We need a propeller blade for a spraying drone. Two of them make a rotor that turns anticlockwise seen from above. Each blade swings on an upright pivot, 45 mm from the rotor's axis, and is flung straight by the spin.

At the pivot the hub leaves 11.2 mm of height, of which two washers take 1.6 mm each. The hub's centre block ends 21 mm inward of the pivot. An aluminium bush stays in the blade: 12.5 mm across, 8 mm long, with a waist 2 mm wide and 11.7 mm across at mid-height.

A rotor lifts 66 N at 2,950 rpm in hover and 127 N at 4,100 rpm, where the motor gives 4.4 N m. The next rotor's axis is 919 mm away; keep 100 mm between tips. Sun, chemical and grit. Make it 800 a year.

The long, twisted shape and 800 a year point to injection moulding, in nylon with 30% glass, round the bush. The blade reaches 336 mm from its pivot, so the rotor is 762 mm across and 157 mm remain to the next tips.

The chord is widest, 66 mm or 64 mm seen from above, at 90 mm out and narrows to 21 mm near the tip. The angle falls from 15 to 6.3 degrees, since the outer blade meets faster air. Thickness falls from 5.6 mm at the root to 2 mm, which keeps the tip light. The edges are 0.9 mm thick, so that the mould fills.

About 60 g at 0.18 m from the axis pulls 2 kN at 4,100 rpm. The eye is 24 mm across and 8 mm thick, which leaves 92 mm² beside the bush, or 22 MPa. Its rim has 2 degrees of draft each way. A curved pocket, 3 mm deep, thins the lump behind the bush, where the pull passes on either side. Lift also bends the root, so the blade needs a spin test above full speed.

The part in CadQuery (millimetres):

```python
"""CCW blade."""

import math
import cadquery as cq


def tan(degrees):
    return math.tan(math.radians(degrees))


BLADE_EYE_D = 24
BLADE_EYE_T = 8
BLADE_BUSH_D = 12.5
BLADE_WAIST_D = 11.7
BLADE_WAIST_W = 2
BLADE_CORE_R, BLADE_CORE_W, BLADE_CORE_ANGLE, BLADE_CORE_DEEP = 8, 1.6, 60, 3
BLADE_ROWS = [(0, 10, 10, 5.6, 0, 0), (15, 12, 13.5, 5.6, 2, 0), (35, 14, 24, 5.2, 9, 0.03), (60, 16.5, 38, 4.5, 14, 0.05), (90, 18, 46, 4.3, 15, 0.05),
              (120, 18, 45, 4, 13.5, 0.05), (160, 17, 39, 3.7, 11.3, 0.05), (200, 15.5, 32, 3.3, 9.6, 0.05), (245, 14, 24.5, 2.9, 8.2, 0.05),
              (290, 12.3, 17.5, 2.5, 7.1, 0.05), (338, 10.5, 10.5, 2, 6.3, 0.05)]
AEROFOIL = ((0, 0), (0.08, 0.6), (0.3, 1), (0.65, 0.72), (1, 0))  # shares of the chord and of the thickness
BLADE_LAND, BLADE_L, BLADE_TIP_R = 0.9, 336, 22


def stepped(*points):
    """A turned solid, from diameters and heights from one end of the axis to the other."""
    outline = [(0, points[0][1]), *[(d / 2, z) for d, z in points], (0, points[-1][1])]
    return cq.Workplane("XZ").polyline(outline).close().revolve(360, (0, 0, 0), (0, 1, 0))


def mean_line(row, spin):
    x, lead, trail, _, angle, camber = row
    chord = lead + trail
    return [cq.Vector(x, spin * (lead - along * chord), (lead - along * chord) * tan(angle) + 4 * camber * chord * along * (1 - along)) for along, _ in AEROFOIL]


def blade_section(row, spin):
    halves = [cq.Vector(0, 0, (BLADE_LAND + full * (row[3] - BLADE_LAND)) / 2) for _, full in AEROFOIL]
    skins = [[middle + half * side for middle, half in zip(mean_line(row, spin), halves)] for side in (1, -1)]
    back, belly = (cq.Edge.makeSpline(points, parameters=[0, 0.12, 0.34, 0.67, 1]) for points in skins)
    return cq.Wire.assembleEdges([back, cq.Edge.makeLine(skins[0][-1], skins[1][-1]), belly, cq.Edge.makeLine(skins[1][0], skins[0][0])])


def bush():
    half = [(BLADE_WAIST_D, BLADE_WAIST_W / 2), (BLADE_BUSH_D, BLADE_WAIST_W / 2), (BLADE_BUSH_D, BLADE_EYE_T / 2)]
    return stepped(*[(d, -z) for d, z in reversed(half)], *half)


def core():
    inner, outer = BLADE_CORE_R - BLADE_CORE_W / 2, BLADE_CORE_R + BLADE_CORE_W / 2
    c, s = math.cos(math.radians(BLADE_CORE_ANGLE / 2)), math.sin(math.radians(BLADE_CORE_ANGLE / 2))
    return (
        cq.Workplane("XY", origin=(0, 0, -BLADE_EYE_T / 2))
        .moveTo(outer * c, -outer * s)
        .threePointArc((outer, 0), (outer * c, outer * s))
        .tangentArcPoint((inner * c, inner * s), relative=False)
        .threePointArc((inner, 0), (inner * c, -inner * s))
        .tangentArcPoint((outer * c, -outer * s), relative=False)
        .close()
        .extrude(BLADE_CORE_DEEP)
    )


spin = 1

rim = BLADE_EYE_D - BLADE_EYE_T * tan(2)
tip = (
    cq.Workplane("XY")
    .center(BLADE_L, 0)
    .rect(BLADE_TIP_R / 2, 1.2 * BLADE_TIP_R)
    .extrude(BLADE_EYE_T, both=True)
    .cut(cq.Workplane("XY").center(BLADE_L - BLADE_TIP_R, 0).circle(BLADE_TIP_R).extrude(BLADE_EYE_T, both=True))
)

result = (
    cq.Workplane(obj=cq.Solid.makeLoft([blade_section(row, spin) for row in BLADE_ROWS]))
    .cut(tip)
    .union(stepped((rim, -BLADE_EYE_T / 2), (BLADE_EYE_D, 0), (rim, BLADE_EYE_T / 2)))
    .cut(bush())
    .cut(core())  # cored from below, close behind the bush, where the pull passes on either side
)
```
